Two rotary selectors on a laboratory instrument's key panel are set by finger and thumb, often in gloves. Each needs a knob.

Heights are measured from the panel's face, on the selector's axis.
- Selector shaft: 6 mm diameter, ending at 10 mm, with a flat 0.5 mm deep from 3 mm to the end.
- A fixing nut, 11.5 mm across corners, stands on the panel up to 2 mm; the knob must turn clear of it.
- Scale marks on the panel begin 9.75 mm from the axis and must stay visible.
- The panel lies 12 mm below the surrounding bezel, and the knob has to be gripped from in front of it.
- It must not slip on the shaft, and must come off for service.
- Hands may be wet with xylene.
- 500 a year.

500 a year does not pay for a mould, and xylene rules out many plastics. Free-cutting C360 brass turns quickly and stands the solvent.

The knob is 13 mm in diameter, so 3.25 mm of panel shows before the scale marks begin. It starts at 2.5 mm, half a millimetre over the nut, and ends at 14 mm, 2 mm proud of the bezel. Ten flutes, 0.4 mm deep and plunged with a 3 mm cutter over the outer 8 mm, give wet gloves a hold. A 1 mm chamfer breaks the front edge.

The ten flutes are all alike, so by them alone the setting cannot be read against the scale marks. A line milled in the front face shows it. The line runs from the centre out into the chamfer, 0.8 mm wide and 0.5 mm deep, and leaves 3 mm of brass over the bore. It has to point to the first mark in the first position. It is drawn 15° clockwise of the set screw, seen from the front, for a selector whose flat then faces left, with the first mark 15° above that. The brief does not give the flat's direction, so this angle is to be checked on the selector before the line is milled.

The blind bore is 6.02 mm and 8 mm deep with a small lead-in, and leaves 0.5 mm beyond the shaft's end. An M3 set screw at 6 mm height bears on the flat, so the knob cannot slip round. The wall there is 4 mm to the flat, so a 3 mm screw sits 1 mm below the surface and no finger catches on it.

The model, in OpenSCAD:

```openscad
// Knob. Z is the selector's axis and points out of the panel; z = 0 lies 12 mm behind the panel's face, so the brief's heights are z - 12.

$fn = 96;
eps = 0.01;

LEAD_IN = 0.4;
PANEL_STANDOFF = 12;
KNOB_D = 13;
KNOB_H = 13;
FLUTE_COUNT = 10;
FLUTE_D = 3;
FLUTE_L = 8;
FLUTE_DEEP = 0.4;
POINTER_W = 0.8;
POINTER_DEEP = 0.5;
POINTER_ANGLE = 165;  // toward the first scale mark, if the flat faces 180 in the first position; to be checked on the selector
FLAT = 0.5;  // every set screw bears on a flat of this depth

SELECTOR_NUT = 2;
SELECTOR_SHAFT = 6;
KNOB_SCREW_D = 3;
KNOB_SCREW_TIP = [FLAT - SELECTOR_SHAFT / 2, 0, PANEL_STANDOFF + 6];

z0 = PANEL_STANDOFF + SELECTOR_NUT + 0.5;
z1 = PANEL_STANDOFF + 1 + KNOB_H;
bore = SELECTOR_SHAFT + 0.02;

module body() {
    rotate_extrude()
        polygon([
            [bore / 2 + LEAD_IN, z0],
            [KNOB_D / 2, z0],
            [KNOB_D / 2, z1 - 1],
            [KNOB_D / 2 - 1, z1],
            [0, z1],
            [0, z0 + 8],
            [bore / 2, z0 + 8],
            [bore / 2, z0 + LEAD_IN]
        ]);
}

module flutes() {
    for (i = [0 : FLUTE_COUNT - 1])
        rotate([0, 0, (i + 0.5) * 360 / FLUTE_COUNT])
            translate([(KNOB_D + FLUTE_D) / 2 - FLUTE_DEEP, 0, z1 - FLUTE_L])
                cylinder(d = FLUTE_D, h = FLUTE_L + eps);
}

module pointer() {
    half = POINTER_W / 2;
    rotate([0, 0, POINTER_ANGLE])
        translate([0, 0, z1 - POINTER_DEEP])
            linear_extrude(POINTER_DEEP + eps)
                union() {
                    circle(half);  // its inner end is round, as the cutter leaves it
                    translate([0, -half])
                        square([KNOB_D / 2, POINTER_W]);
                }
}

// From the outside, wall away from the tip, into the bore.
module tap_for_set_screw(wall) {
    translate(KNOB_SCREW_TIP + [1, 0, 0])
        rotate([0, -90, 0])
            cylinder(d = KNOB_SCREW_D, h = wall + 1 + eps);
}

difference() {
    body();
    flutes();
    pointer();
    tap_for_set_screw((KNOB_D - SELECTOR_SHAFT) / 2 + FLAT);
}
```
